A C-shaped welding arm is built from a 15 mm core between two outer layers, and this is the left one, 25 a year; positions are (rearward, up) in mm from the electrode axis and the top of the arm's copper nose. The arm takes 5 kN downwards at the axis and 18 kA pulses, leaves a throat of 300 mm free, ends at 550 up and is held there by four 16 mm insulating sleeves at 330 rearward, 290, 345, 465 and 515 up. The nose fills the first 15 mm, its 15 mm tongue reaches 95 with 8 mm dowels at (32, −47) and (80, −47), a 12 mm wide tape runs along both edges of the core on 5 mm roller pins at (311, 533), (295, 5), (23, 5), (369, −107) and (408, −71), screwed covers shut its path, and a strain sensor and a water pipe lie on the outside.

Strength, weight and current together point to aluminium: 6061-T6 conducts far better than steel at a third of its weight. The plate is 10 mm thick and overhangs the core at both edges, so two plates and the core form channels for the tape without any milling of grooves.

The back leg is 120 mm deep, because 5 kN bends it with 1.8 kN m. All three layers together then see about 30 MPa across the screw holes. Towards the nose the moment falls and the plate tapers to about 90 mm. A 45 mm bevel with 20 mm radii eases the throat's inner corner.

This plate holds the M6 threads for screws that come through from the right, so its outside needs no nuts. M3 threads in the edges take the covers. A small lug behind the nose carries one roller.

The outline is routed from plate. Dowel and roller holes are reamed with the arm screwed together, so they line up.

CAD program (build123d, mm):

```python
"""Left arm plate. Its inner face is x = 0, y counts rearward from the electrode axis, and the top of the arm's nose is at z = -245."""

import math
from build123d import *

THROAT, ARM_BACK, ARM_TOP, ARM_ROOT = 300, 420, -245, 305
NOSE_FRONT, NOSE_BOTTOM, HEEL_BOTTOM, HEEL_R, ARM_KNEE = -21, -333, -368, 55, 45
ARM_PLATE_T = 10
CHANNEL = 6
NOSE_HALF = 15
EAR_END, EAR_H = 48, 12  # the lug behind the nose, which carries a roller
NOSE_SCREWS = [(y, z) for y in (32, 80) for z in (-316, -268)]
NOSE_DOWELS = [(32, -292), (80, -292)]
ARM_SCREWS = [(160, -268), (160, -324), (250, -268), (325, -336), (385, -325), (325, -190), (400, -210), (325, -40), (400, -30), (385, 190), (385, 275)]
PIPE_Y = 380
PIPE_RISE = 12
PIPE_LEG = 280
PIPE_ZS = {1: -294, -1: -270}  # supply on the right, return on the left
CLIP_REACH, CLIP_Y, CLIP_Z = 12, 205, -55
SENSOR_BRACKET_SCREWS = [(406, -120), (406, -88)]
STRAIN_SENSOR_AT, STRAIN_SENSOR_FEET = (335, -118), [(0, -20), (0, 20)]
ARM_BOLT_Y = 330
ARM_BOLT_ZS = (45, 100, 220, 270)
SLEEVE_SEAT = 16.2
ROLLER_D = 16
HEEL_ROLLER_R = 44
HEEL_ROLLER_ANGLES = (-85, -10)
BAR_HOLES = (15, 45)
ARM_BAR_Z = 90
ARM_BAR_SCREW_Y = 368
PITCH = {3: 0.5, 4: 0.7, 5: 0.8, 6: 1, 8: 1.25, 10: 1.5, 12: 1.75, 16: 2}
CLEARANCE = {3: 3.4, 4: 4.5, 5: 5.5, 6: 6.6, 8: 9, 10: 11, 12: 13.5}
LEAD_IN = 0.5
UP = (0, 0, 1)
RIGHT = (1, 0, 0)
BACK = (0, 1, 0)
FRONT = (0, -1, 0)
CUT = Mode.SUBTRACT


def at(point, way=UP, across=None):
    """A place whose z axis points along way."""
    return Location(Plane(origin=point, x_dir=across or (BACK if way[0] else RIGHT), z_dir=way))


def polar(radius, angle):
    return radius * math.cos(math.radians(angle)), radius * math.sin(math.radians(angle))


def outline(*corners):
    """A sketch through corners (u, v); a third number rounds that corner, or chamfers it if negative."""
    points, cuts, edges = [Vector(*c[:2]) for c in corners], [], []
    for k, (p, corner) in enumerate(zip(points, corners)):
        size = corner[2] if len(corner) > 2 else 0
        a, b = (points[k - 1] - p).normalized(), (points[(k + 1) % len(points)] - p).normalized()
        half = math.radians(a.get_angle(b)) / 2
        back = size / math.tan(half) if size > 0 else -size
        crown = p + (a + b).normalized() * (size / math.sin(half) - size) if size > 0 else None
        cuts.append((p + a * back, crown, p + b * back))
    for (start, crown, end), following in zip(cuts, cuts[1:] + cuts[:1]):
        if (end - start).length > 1e-6:
            edges.append(Edge.make_line(start, end) if crown is None else Edge.make_three_point_arc(start, crown, end))
        if (following[0] - end).length > 1e-6:
            edges.append(Edge.make_line(end, following[0]))
    face = Face(Wire(edges))
    return face if face.normal_at().Z > 0 else -face


def beside(line, gap):
    """The line of points that runs so far to the left of this one."""
    points = [Vector(*p[:2]) for p in line]
    normals = [Vector(0, 0, 1).cross((b - a).normalized()) for a, b in zip(points, points[1:])]
    moved = [p + (m + n) * (gap / (1 + m.dot(n))) for p, m, n in zip(points, normals[:1] + normals, normals + normals[-1:])]
    return [(p.X, p.Y) for p in moved]


def along_x(sketch, x0, x1, mode=Mode.ADD):
    """Extrudes a sketch in (y, z) from x0 to x1."""
    extrude(Plane.YZ.offset(min(x0, x1)) * sketch, abs(x1 - x0), dir=RIGHT, mode=mode)


def holes(spots, way, *steps):
    """Holes into a face that looks along way; steps are (diameter, depth) down their wall."""
    corners = [(0, 0), *[(d / 2, -depth) for d, depth in steps], *([(0, -steps[-1][1])] if steps[-1][0] else [])]
    tool = Solid.revolve(Plane.XZ * outline(*corners), 360, Axis.Z)
    with Locations(*[at(p, way) for p in spots]):
        add(tool, mode=CUT)


def drill_point(diameter, depth):
    return (diameter, depth), (0, depth + diameter / 2 / math.tan(math.radians(59)))


def core_size(size, pitch=None):
    return round(size - (pitch or PITCH[size]) + 0.01, 1)


def pilot_size(diameter):
    return round(diameter - (0.2 if diameter <= 13 else 0.5), 1)


def through(spots, way, diameter, depth):
    holes(spots, way, (diameter, 0), (diameter, depth))


def tapped(spots, way, size, depth, pitch=None, drilled=None):
    """Blind threads of that depth, drilled three pitches deeper unless drilled says how deep."""
    core = core_size(size, pitch)
    holes(spots, way, (size, 0), (size, depth), (core, depth), *drill_point(core, drilled or depth + 3 * (pitch or PITCH[size])))


def reamed(spots, way, diameter, depth, blind=False):
    """Fitting holes with a lead-in."""
    end = [(pilot_size(diameter), depth), *drill_point(pilot_size(diameter), depth + 2)] if blind else []
    holes(spots, way, (diameter + 2 * LEAD_IN, 0), (diameter, LEAD_IN), (diameter, depth), *end)


def countersunk(spots, way, size, depth):
    holes(spots, way, (2.24 * size, 0), (CLEARANCE[size], (2.24 * size - CLEARANCE[size]) / 2), (CLEARANCE[size], depth))


def on_x(x, spots):
    return [(x, y, z) for y, z in spots]


def about(centre, spots):
    return [tuple(c + v for c, v in zip(centre, p)) for p in spots]


OUTER_EDGE = [(NOSE_FRONT, ARM_TOP), (NOSE_FRONT, NOSE_BOTTOM), (ARM_BACK, HEEL_BOTTOM), (ARM_BACK, ARM_ROOT)]
INNER_EDGE = [(THROAT - ARM_KNEE, ARM_TOP, 20), (THROAT, ARM_TOP + ARM_KNEE, 20)]
CORE_TOP = 287
UNDERSIDE = Vector(0, HEEL_BOTTOM - NOSE_BOTTOM, NOSE_FRONT - ARM_BACK).normalized()
ARM_BAR_SCREWS = [(ARM_BAR_SCREW_Y, ARM_BAR_Z + z) for z in BAR_HOLES]
ARM_BOLTS = [(ARM_BOLT_Y, z) for z in ARM_BOLT_ZS]


def under(y, edge=OUTER_EDGE):
    """The point of the arm's sloping underside at y."""
    (y0, z0), (y1, z1) = edge[1:3]
    return y, z0 + (z1 - z0) * (y - y0) / (y1 - y0)


def rounding(edge, k, radius):
    """The circle that rounds corner k of an edge that turns left there."""
    return (*beside(edge, radius)[k], radius)


TAPE_IN = (THROAT + CHANNEL / 2, ARM_TOP - CHANNEL / 2)
TOP_ROLLER, KNEE_ROLLER = (TAPE_IN[0] + ROLLER_D / 2, CORE_TOP + 1), (TAPE_IN[0] - ROLLER_D / 2, TAPE_IN[1] + ROLLER_D / 2)
EAR_ROLLER = (NOSE_HALF + ROLLER_D / 2, KNEE_ROLLER[1])
HEEL_ROLLERS = about(rounding(OUTER_EDGE, 2, HEEL_R)[:2], [polar(HEEL_ROLLER_R, angle) for angle in HEEL_ROLLER_ANGLES])
PLATE_ROLLERS = [TOP_ROLLER, KNEE_ROLLER, EAR_ROLLER, *HEEL_ROLLERS]
INNER_COVER_SCREWS = [((EAR_END + 22, ARM_TOP), UP), ((225, ARM_TOP), UP), ((THROAT, -60), FRONT)]
OUTER_COVER_SCREWS = [(under(120), tuple(UNDERSIDE)), (under(290), tuple(UNDERSIDE)), ((ARM_BACK, -250), BACK), ((ARM_BACK, -10), BACK)]


def pipe_path(side):
    """Start, corner and end of a cooling pipe, as (y, z)."""
    z = PIPE_ZS[side]
    return (3, z + 3 * PIPE_RISE / PIPE_Y), (PIPE_Y, z + PIPE_RISE), (PIPE_Y, z + PIPE_RISE + PIPE_LEG)


def clip_places(side):
    """Where the two clips hold a pipe, and the way to each one's screw."""
    (y0, z0), (y1, z1), _ = pipe_path(side)
    run = Vector(0, y1 - y0, z1 - z0).normalized()
    return [(Vector(0, CLIP_Y, z0 + (z1 - z0) * (CLIP_Y - y0) / (y1 - y0)), run.cross(Vector(RIGHT))), (Vector(0, PIPE_Y, CLIP_Z), Vector(FRONT))]


side = -1

outside, way = side * ARM_PLATE_T, (side, 0, 0)
with BuildPart() as part:
    ear = [(EAR_END + 6, ARM_TOP, 8), (EAR_END - 6, ARM_TOP + EAR_H, 8), (NOSE_HALF, ARM_TOP + EAR_H, 5)]
    along_x(outline(under(NOSE_HALF), (*OUTER_EDGE[2], HEEL_R), (*OUTER_EDGE[3], 20), (THROAT, ARM_ROOT, 5), *reversed(INNER_EDGE), *ear), 0, outside)
    reamed(on_x(outside, NOSE_DOWELS), way, 8, ARM_PLATE_T)
    reamed(on_x(outside, PLATE_ROLLERS), way, 5, ARM_PLATE_T)
    through(on_x(outside, ARM_BOLTS), way, SLEEVE_SEAT, ARM_PLATE_T)
    through([p + to_screw * CLIP_REACH + Vector(outside, 0, 0) for p, to_screw in clip_places(side)], way, 4, ARM_PLATE_T)
    for (y, z), edge in INNER_COVER_SCREWS + OUTER_COVER_SCREWS:
        tapped([(outside / 2, y, z)], edge, 3, 9)
    if side > 0:
        countersunk(on_x(outside, NOSE_SCREWS + ARM_SCREWS), way, 6, ARM_PLATE_T)
        through(on_x(outside, ARM_BAR_SCREWS), way, CLEARANCE[8], ARM_PLATE_T)
        through(on_x(outside, SENSOR_BRACKET_SCREWS), way, 4, ARM_PLATE_T)
    else:
        through(on_x(outside, NOSE_SCREWS + ARM_SCREWS + about(STRAIN_SENSOR_AT, STRAIN_SENSOR_FEET)), way, 6, ARM_PLATE_T)

result = part.part
```
